Each end of a pool robot has a brush roller in two halves. This part stands between them and carries both inner ends. 40,000 a year.

Datum: the roller axis, at the robot's centre line.
- Each half has a 12.5 mm bore, slightly tapered, from 4.5 to 21 mm off the centre line. It turns at 53 rpm, and the halves may turn opposite ways.
- The halves' end flanges are 66 mm across and start 4.5 mm off the centre line. Fins of 44 mm radius start at 17 mm.
- The chassis wall is 51 mm from the axis. Two bosses on it end 41 mm from the axis, 23 and 41 mm above it, with pilots for 4.2 mm screws.
- Set down full of water, the robot pushes up on the axis with 40 N. The tracks add up to 55 N toward the chassis.
- Pool water and sand, no grease.

Only 9 mm is free between the flanges, so the support is a 4 mm web with a journal on each side. Shoulders 8.4 mm apart leave the rollers 0.3 mm of play at each end.

Acetal runs in water without grease, so the journals are moulded in one with the web. They are 12.1 mm at the root and reach 20 mm out, with a 7.2 mm bore that keeps the wall even.

The foot is 14 mm wide. It passes between the two sets of fins, which start 17 mm off centre, and lies 2 mm behind the flanges. Below the screws the web runs on to the chassis wall and leans on it, so the 55 N from the tracks presses on the wall. The 40 N upward gives 40 x 41 = 1.6 N m, about 70 N on the lower screw. This moment draws the web off the wall, so above the web the foot's plate carries it alone. If it were 3.2 mm thick, that would give 1600 / (14 x 3.2² / 6) = 67 MPa, and 99 MPa across the lower screw hole, where acetal yields at about 65. So the foot is 6 mm thick, which gives 19 and 28 MPa. Its 4.2 x 16 screws reach 10 mm into the bosses.

Both sides are alike, so the mould parts through the middle; one slide forms the screw holes. The gate is at the foot, the thickest wall, so that it stays fed while it shrinks.

The model, in build123d:

```python
"""Centre support. It stands between the two halves of a roller; drawn with the roller's axis on Z, the chassis toward -x and up toward +y."""

import math
from build123d import *

DRAFT = 0.6  # degrees, on all moulded walls but the web's edge and the screw holes
CLEAR = 4.5
LEAD = 0.5  # the chamfer that leads a bore, a seat or a shaft's end in
TUB_Y = 118
ROLLER_Y, ROLLER_Z = 169, 35
SUPPORT_SCREWS_Z, SUPPORT_SEAT = (58, 76), 128
SIDE = Plane.YZ


def rect(u0, u1, v0, v1, r=0):
    return [(u0, v0, r), (u1, v0, r), (u1, v1, r), (u0, v1, r)]


def outline(corners, inset=0):
    """A closed wire through corners (u, v) or (u, v, radius), moved inward by inset."""
    if callable(corners):
        return corners(inset)
    points = [Vector(*c[:2]) for c in corners]
    hand = math.copysign(1, sum(a.cross(b).Z for a, b in zip(points, points[1:] + points[:1])))
    bends = []
    for k, corner in enumerate(corners):
        come, go = (points[k] - points[k - 1]).normalized(), (points[(k + 1) % len(points)] - points[k]).normalized()
        turn = math.atan2(come.cross(go).Z, come.dot(go))
        at = points[k] + Vector(0, 0, hand).cross(come + go) * (inset / (1 + come.dot(go)))
        r = max(corner[2] - inset * hand * math.copysign(1, turn), 0.2) if corner[2:] and corner[2] else 0
        leg = r * math.tan(abs(turn) / 2)
        bends.append((at - come * leg, at + (go - come).normalized() * r * (1 / math.cos(turn / 2) - 1) if r else None, at + go * leg))
    edges = []
    for (start, middle, end), following in zip(bends, bends[1:] + bends[:1]):
        if middle is not None:
            edges.append(Edge.make_three_point_arc(start, middle, end))
        edges.append(Edge.make_line(end, following[0]))
    return Wire(edges)


def prism(corners, h0, h1, on=Plane.XY, draft=DRAFT, inset=0):
    """The outline carried from height h0 to h1 over a plane, narrowing by the draft as it goes."""
    ends = ((h0, inset), (h1, inset + abs(h1 - h0) * math.tan(math.radians(draft))))
    return Solid.make_loft([outline(corners, i).moved(on.offset(h).location) for h, i in ends], ruled=True)


def peg(d, h0, h1, at=(0, 0), on=Plane.XY, draft=DRAFT):
    """A round of diameter d at height h0, narrowing by the draft toward h1."""
    foot, length = Plane(on.from_local_coords((*at, h0)), x_dir=on.x_dir, z_dir=on.z_dir * math.copysign(1, h1 - h0)), abs(h1 - h0)
    return Solid.make_cone(d / 2, d / 2 - length * math.tan(math.radians(draft)), length, foot) if draft else Solid.make_cylinder(d / 2, length, foot)


def pad(*sizes, **more):
    add(prism(*sizes, **more))


def bosses(d, h0, h1, places=((0, 0),), **more):
    add([peg(d, h0, h1, at, **more) for at in places])


def holes(d, h0, h1, places=((0, 0),), on=Plane.XY, draft=0):
    add([peg(d, h0, h1, at, on, draft) for at in places], mode=Mode.SUBTRACT)


def pin(d, h0, h1, at=(0, 0), on=Plane.XY, draft=DRAFT, size=LEAD):
    """A peg whose end at h1 is chamfered."""
    round_ = peg(d, h0, h1, at, on, draft)
    return round_.chamfer(size, None, round_.faces().sort_by(Axis(on.origin, on.z_dir))[-(h1 > h0)].edges())


seat, wall = SUPPORT_SEAT - ROLLER_Y, TUB_Y - ROLLER_Y
top = SUPPORT_SCREWS_Z[1] - ROLLER_Z + 7
with BuildPart() as support:
    for way in (1, -1):
        pad([(13, -12, 11), (13, 12, 11), (seat, 16), (wall, 16), (wall, -12, 2)], 0, way * 2, draft=0)
        pad(rect(seat, seat + 6, -11, top), 0, way * 7)  # the foot, which above the web carries the roller's upward push alone
        bosses(15, 0, way * 4.2)
        add(pin(12.1, way * 4.2, way * 20))
        holes(7.2, 0, way * 20, draft=-DRAFT)
    holes(CLEAR, seat - 1, seat + 7, [(z - ROLLER_Z, 0) for z in SUPPORT_SCREWS_Z], SIDE)

result = support.part
```
